- Closes the end of a rubber safety edge on the side of a robot, so that the edge cannot catch or peel.
- Datum: outer face of a steel skirt, 2.28 mm thick, at the fixing screw's hole; x runs toward the rubber edge.
- The rubber edge begins at x = 30.2. It is 18 mm high and stands 9 mm proud.
- Skirt holes: 4 mm at x = 0 and 3.3 mm at x = 21.
- Screw: 3.5 mm tapping screw, 16 mm long, head 6.7 mm across and 2.9 mm high. It bites into a plastic ear behind the skirt.
- The skirt ends at x = -16.5 in a round notch, reaching to x = -7.5, which should be hidden as far as possible.
- A wheel arch begins at about x = -22.
- It is used at all four corners, left and right. Rack legs may rub along it.
- 1,600 a year.

At 1,600 a year a small ABS moulding pays, and one shape should serve both sides. The cap is therefore symmetrical about its lengthwise middle plane.

It is 44 x 22 mm and 9 mm proud, level with the rubber edge and 2 mm taller at each side. Its square end stops 0.2 mm from the rubber. The other end covers most of the notch and slopes at 45° from 2.5 mm up, so a rack leg slides over it.

The shell is 2 mm thick with 4° of draft outside. One screw holds it through a boss that reaches the skirt, so tightening does not bend the face. The screw's seat is 5.5 mm up, which sinks the 2.9 mm head 0.6 mm below the surface. A tapered peg, about 3 mm thick, enters the second hole by 2 mm and stops the cap from turning.

The model, in CadQuery:

```python
"""Bumper cap. The origin is the middle of its back, on the skirt's outer face, 8 mm nearer the rubber than the screw's hole; z points away from the skirt."""

import cadquery as cq

BUMPER_OUT = 9
BUMPER_START = 160
CAP_SIZE, CAP_WALL, CAP_SCREW_X, CAP_PEG_X, CAP_PEG_D, CAP_SEAT = (44, 22), 2, 130, 151, 3, 5.5


def cone(r0, r1, height, point, z=0):
    return cq.Workplane(obj=cq.Solid.makeCone(r0, r1, height, cq.Vector(*point, z)))


CAP_X = BUMPER_START - CAP_SIZE[0] / 2
CAP_SCREW, CAP_PEG = (CAP_SCREW_X - CAP_X, 0), (CAP_PEG_X - CAP_X, 0)


def cap_form(t):
    outline = cq.Sketch().rect(CAP_SIZE[0] - 2 * t, CAP_SIZE[1] - 2 * t).vertices().fillet(3.5 - t)
    x = -CAP_SIZE[0] / 2 + t * 1.4
    slope = (
        cq.Workplane("XZ")
        .polyline([(x - 5, 2.5 - 5), (x + 10, 2.5 + 10), (x - 5, 2.5 + 10)])
        .close()
        .extrude(CAP_SIZE[1], both=True)
    )
    return (
        cq.Workplane("XY")
        .placeSketch(outline)
        .extrude(BUMPER_OUT - t, taper=4)
        .cut(slope)
        .faces(">Z or >(-1,0,1)")
        .edges()
        .fillet(CAP_WALL / 2)
    )


result = (
    cap_form(0)
    .cut(cap_form(CAP_WALL))
    .union(cone(5.3, 5.5, BUMPER_OUT - CAP_SEAT + 1, CAP_SCREW, CAP_SEAT - CAP_WALL))
    .union(cone(3.6, 3.7, CAP_SEAT, CAP_SCREW))
    .cut(cone(3.6, 3.75, BUMPER_OUT - CAP_SEAT, CAP_SCREW, CAP_SEAT))
    .cut(cq.Workplane("XY").center(*CAP_SCREW).circle(3.8 / 2).extrude(CAP_SEAT))
    .union(cone(CAP_PEG_D / 2 - 0.1, CAP_PEG_D / 2 + 0.1, BUMPER_OUT + 1, CAP_PEG, -2))
)
```
